One axle is to serve every twin wheel of a tracked vehicle: 900 a year. It turns with the wheels, in wet and grit.

Distances are from the axle's middle and apply to both ends:
- A 6004 bearing (20 bore, 12 wide) sits from 14 to 26. Its inner ring must be tight and located from the inside. Anything that touches it stays within 24.5 diameter, clear of the seals.
- A lip seal for a 20 shaft covers 28 to 35.
- A wheel half slides on by hand, with a 20 bore from 36 to 50. There a 6 mm web with a 9 mm central hole closes the bore, and is to be pulled against the axle.

The worst load is 3 kN on one tread, 45 from the middle. Wheels must come off without disturbing the bearings.

At 900 a year a symmetrical bar part suits a lathe. I choose 303 stainless: it machines freely and needs no coating on its seats.

A collar of 24 diameter and 28 length stands in the middle. Both inner rings are pressed against it, so the collar sets their spacing. The seats are 20.01 for a light press fit. Beyond them the shaft drops to 19.95, so bearings, seals and wheels pass freely to their places.

The axle is 100 long, so each wheel's web meets an end face. An M8 thread, 17 deep in each end, takes the screw that pulls the web tight. Removing it frees the wheel alone.

With 3 kN on one tread, the bending moment at the nearer bearing is 3,000 × 25 = 75 N m. On 20 diameter that is 75,000 / 785 = 96 MPa, acceptable for an occasional bump.

The model, in build123d:

```python
"""Wheel axle. Both inner rings are pressed home against its collar."""

import math
from build123d import *

COARSE = {3: 0.5, 4: 0.7, 5: 0.8, 6: 1, 8: 1.25, 10: 1.5, 12: 1.75, 16: 2}
B6002, B6004, B6206, B6814 = (15, 32, 9), (20, 42, 12), (30, 62, 16), (70, 90, 10)  # bore, outside, width
SLIP = 0.05  # a slip fit's clearance, off the shaft
WORM_JOURNAL, WHEEL_JOURNAL, SHAFT_JOURNAL, SWIVEL_JOURNAL = (size[0] + 0.01 for size in (B6002, B6004, B6206, B6814))  # k6
AXLE_TAP = (8, 17)
AXLE_HALF = 50
AXLE_COLLAR = 14
AXLE_COLLAR_D = 24


def tan(degrees):
    return math.tan(math.radians(degrees))


CUT = Mode.SUBTRACT


def half_section(*rows):
    """The section of a turned piece about Z. Each row is a corner: diameter, z, and its chamfer if it has one."""
    spots = [Vector(row[0] / 2, 0, row[1]) for row in rows]
    points = []
    for k, (row, spot) in enumerate(zip(rows, spots)):
        beside = (spots[k - 1], spots[(k + 1) % len(spots)])
        points += [spot + (other - spot).normalized() * row[2] for other in beside] if len(row) > 2 else [spot]
    return Face(Wire.make_polygon(points))


def drill_depth(thread, deep):
    """The tap drill's full diameter runs two pitches past the thread."""
    return deep + 2 * COARSE[thread]


def tapped(thread, deep, places, point=140):
    """Cuts blind tapped holes; each place's z points out of the metal."""
    core, drilled = round(thread - COARSE[thread] + 0.01, 1), drill_depth(thread, deep)
    hole = Solid.revolve(half_section((0, 0), (thread, 0), (thread, -deep), (core, -deep), (core, -drilled), (0, -drilled - core / 2 / tan(point / 2))), 360, Axis.Z)
    add([place * hole for place in places], mode=CUT)


FLIP = Rot(180, 0, 0)

end, seat = B6004[0] - SLIP, AXLE_COLLAR + B6004[2]
half = [(AXLE_COLLAR_D, AXLE_COLLAR), (WHEEL_JOURNAL, AXLE_COLLAR), (WHEEL_JOURNAL, seat), (end, seat + 1), (end, AXLE_HALF, 1), (0, AXLE_HALF)]
with BuildPart() as axle:
    revolve(half_section(*((d, -z, *edge) for d, z, *edge in half[::-1]), *half))
    tapped(*AXLE_TAP, [Pos(0, 0, AXLE_HALF), FLIP * Pos(0, 0, AXLE_HALF)])

result = axle.part
```
